- One of two pins on which an instrument's lid swings through 80 degrees.
- Datum: middle of the hinge, along its axis.
- Fixed plastic ears: 4 mm thick, centred at ±10 mm, bored 2.98 mm.
- Lid lugs: 3 mm thick, centred at ±6.1 mm, bored 3.2 mm. They turn on the pin.
- Spring spacer between the lugs: bore 3.2 mm.
- A push on the open lid loads each lug with about 100 N.
- The pin goes in from the outer side only, as the last step, and must stay there.
- Wiped with 70% ethanol.
- 8,000 a year.

The bores fix the shank at 3 mm: 0.02 mm tight in the ears and 0.2 mm free in the lugs. So the pin stands still and the lid turns on it.

Taking each lug's 100 N over the 3.9 mm from lug centre to ear centre, bending is 390 N mm, or 147 MPa in a 3 mm pin and 172 MPa in the 2.85 mm left between the roots of its knurl. Hardened 420 stainless has ample reserve and resists wear and wiping.

The shank is 24 mm long, exactly from the outer face of one ear to that of the other. A head of 4.5 mm, only 1 mm high, stops the pin at the right depth and hardly stands out. The far end tapers over 0.6 mm, so that it finds each bore as it is pushed through.

Cold heading forms the head from wire in one blow. A knurl is then rolled under the head to grip the outer ear, and the pin is hardened.

Without this knurl, 0.02 mm of press in plastic, which creeps, wouldn't keep the pin in. The knurl is straight, 3 mm long and 3.15 mm across the crests, which bite 0.085 mm deep. It runs from 0.5 to 3.5 mm under the head and so stays within the 4 mm ear, clear of the lug.

Straight ridges stop the pin from turning, but could slide back out along their own furrows. So they slope in front, to press the plastic aside rather than shave it, and end square behind, where it can close in round the plain 0.5 mm under the head.

The part in FreeCAD (millimetres):

```python
"""Hinge pin, with a straight knurl under its head that bites into the outer ear.

The head's underside lies on z = 0 and the middle of the hinge at z = -12.
"""

import FreeCAD as App
import Part
from FreeCAD import Vector

PIN_D = 3
PIN_L = 24
PIN_HEAD = (4.5, 1)
KNURL_D = 3.15  # across the crests
KNURL_FROM, KNURL_TO = 0.5, 3.5  # below the head, within the 4 mm ear
KNURL_GROOVES = 28


def turned(*points):
    """A profile of (radius, height) revolved about z."""
    corners = [Vector(r, 0, z) for r, z in points]
    profile = Part.Face(Part.makePolygon(corners + corners[:1]))
    return profile.revolve(Vector(0, 0, 0), Vector(0, 0, 1), 360)


def hinge_pin_profile():
    (head, high), r, crest = PIN_HEAD, PIN_D / 2, KNURL_D / 2
    knurl = [(r, -KNURL_TO), (crest, 0.3 - KNURL_TO), (crest, -KNURL_FROM), (r, -KNURL_FROM)]  # sloping in front, square behind
    return [(0, -PIN_L), (r - 0.3, -PIN_L), (r, 0.6 - PIN_L), *knurl, (r, 0), (head / 2, 0), (head / 2, high - 0.3), (head / 2 - 0.3, high), (0, high)]


def knurl_grooves():
    """Grooves of 90 degrees, as deep below the shank as the crests stand above it."""
    root, rim = PIN_D - KNURL_D / 2, KNURL_D / 2 + 0.01
    corners = [Vector(x, y, -KNURL_TO) for x, y in ((root, 0), (rim, root - rim), (rim, rim - root))]
    groove = Part.Face(Part.makePolygon(corners + corners[:1])).extrude(Vector(0, 0, KNURL_TO - KNURL_FROM))
    grooves = [groove.copy() for _ in range(KNURL_GROOVES)]
    for i, each in enumerate(grooves):
        each.rotate(Vector(0, 0, 0), Vector(0, 0, 1), i * 360 / KNURL_GROOVES)
    return Part.makeCompound(grooves)


result = turned(*hinge_pin_profile()).cut(knurl_grooves()).Solids[0]
Part.show(result)
```
